On a trumpet's tuning slide, a moving outer leg runs over a fixed inner tube. This is the fixed one. Distances are from the open end of the sleeve that holds it.

- The sleeve has a 12.7 mm bore. The tube is soldered in it and butts against a pipe of 11.7 mm bore, 48 mm inside.
- The moving leg has a 12.7 mm bore, 52.5 mm deep. Pushed home, its mouth meets the sleeve's end. It must still be held when it is drawn out by 49 mm.
- The air passage continues at 11.7 mm.
- Grease must seal the slide and hold it where it is set, yet a hand must move it.
- The leg comes right off for cleaning and must go back on easily.
- Wet inside; 400 a year.

Two lengths add up here: 48 mm in the sleeve and 52 mm outside it, so the tube is 100 mm long. Pushed home, the leg has 0.5 mm to spare at the bottom of its bore. Drawn out by 49 mm, it still overlaps the tube by 3 mm. The lead-in takes 0.75 mm of that, so 2.25 mm holds it.

The outside is 12.65 mm up to the lead-in at the free end. That leaves 0.05 mm on diameter, which solder fills at one end and grease at the other. The bore is 11.7 mm, level with the pipe behind it, so the wall is 0.475 mm.

I take brass tube and grind it to size, since the play decides both seal and drag. The outside stays bare, as a coating would use up the play. The free end tapers by 0.2 mm a side at 15°, which leads the leg on after cleaning. The other end is cut square, to butt against the pipe.

CAD program (CadQuery, mm):

```python
"""Upper tuning tube. z runs from the end that butts against the pipe, 48 mm inside the sleeve, to the free end."""

from math import radians, tan
import cadquery as cq

BORE = 11.7  # medium-large bore
SOCKET_D = 12.7  # for sliding and soldered legs
LEG_D = SOCKET_D - 0.05  # ground from stock tube in place of drawn to size
LEG_LEAD = 15
EDGE = 0.2
SLEEVE_X0, SLEEVE_X1, LEAD_LAP = -99, -43, 8
PULLED, TUNING_ENGAGED = 10, 42  # the legs' depth

LEG_L = SLEEVE_X1 - LEAD_LAP - SLEEVE_X0 + PULLED + TUNING_ENGAGED


def make_leg(length, d=LEG_D):
    """Its free end has a lead-in."""
    tip = LEG_D / 2 - EDGE
    return (
        cq.Workplane("XZ")
        .polyline([
            (BORE / 2, 0),
            (d / 2, 0),
            (d / 2, length - (d / 2 - tip) / tan(radians(LEG_LEAD))),
            (tip, length),
            (BORE / 2, length),
        ])
        .close()
        .revolve(360, (0, 0, 0), (0, 1, 0))
    )


result = make_leg(LEG_L)
```
